Needed: stiffeners for the underside of a 1,500 mm square steel table that tilts with 1,000 kg on it.

- The top is a 12 mm plate. Rims 10 mm thick and 78 mm deep stand under its edges, so the clear span between them is 1,480 mm.
- Stiffeners run both ways, on lines 200 and 575 mm either side of the centre, and cross each other at full depth.
- The table is held near its middle. Take the load as spread over the top, with everything beyond the 200 mm line falling on one stiffener: 3.6 kN at 275 mm, or 0.99 kN m.
- Seams run along the corners where rims meet the top.
- Hands reach under the edge when clamping fixtures.
- Eight per table, 96 a year. One drawing for both directions would help.

A flat rib welded under the top makes the plate its flange. It is laser-cut from 10 mm S355, 1,480 × 78 mm, to fill the space between the rims.

Four slots, 10.4 mm wide and half the depth, let the ribs cross in half laps. The crossing ribs are the same piece turned over, so one drawing serves all eight, and the grid locates itself for welding.

The slot is the weak section. With 39 mm of rib left next to the top, and a 200 mm strip of plate as flange, the modulus is about 7,150 mm³: 0.99 kN m gives 138 MPa. The rib alone would see 390 MPa, so its seam to the top matters.

Corners are clipped by 10 mm to clear the other seams. Both long edges get a 0.4 mm chamfer, since either may be the one a hand meets.

CAD program (build123d, mm):

```python
"""Table rib. Either long edge may be the free one, so both are broken."""

from build123d import *

EDGE_BREAK = 0.4
RIB_T, LAP_PLAY = 10, 0.4  # the ribs cross in half laps
SNIPE = 10  # corners that clear another seam's bead
WAY_H = 46
TABLE, TABLE_H = 1500, 90
TABLE_T, TABLE_RIBS = 12, (-575, -200, 200, 575)
TABLE_RIB_H = TABLE_H - TABLE_T


def lapped_rib(length, height, crossings, ways=()):
    """Slotted to half its height; the crossing ribs are the same piece upside down."""
    with BuildPart() as rib:
        with BuildSketch() as outline:
            Rectangle(length, height)
            chamfer(outline.vertices(), SNIPE)
            with Locations(*[(x, height / 4) for x in crossings]):
                Rectangle(RIB_T + LAP_PLAY, height / 2, mode=Mode.SUBTRACT)
            for x, way in ways:
                with Locations((x, 0), (-x, 0)):
                    SlotOverall(way, WAY_H, mode=Mode.SUBTRACT)
        extrude(amount=RIB_T)
    return rib.part


with BuildPart() as rib:
    add(lapped_rib(TABLE - 2 * RIB_T, TABLE_RIB_H, TABLE_RIBS))
    rows = rib.edges().filter_by(Axis.X).group_by(Axis.Y)
    chamfer(rows[0] + rows[-1], EDGE_BREAK)

result = rib.part
```
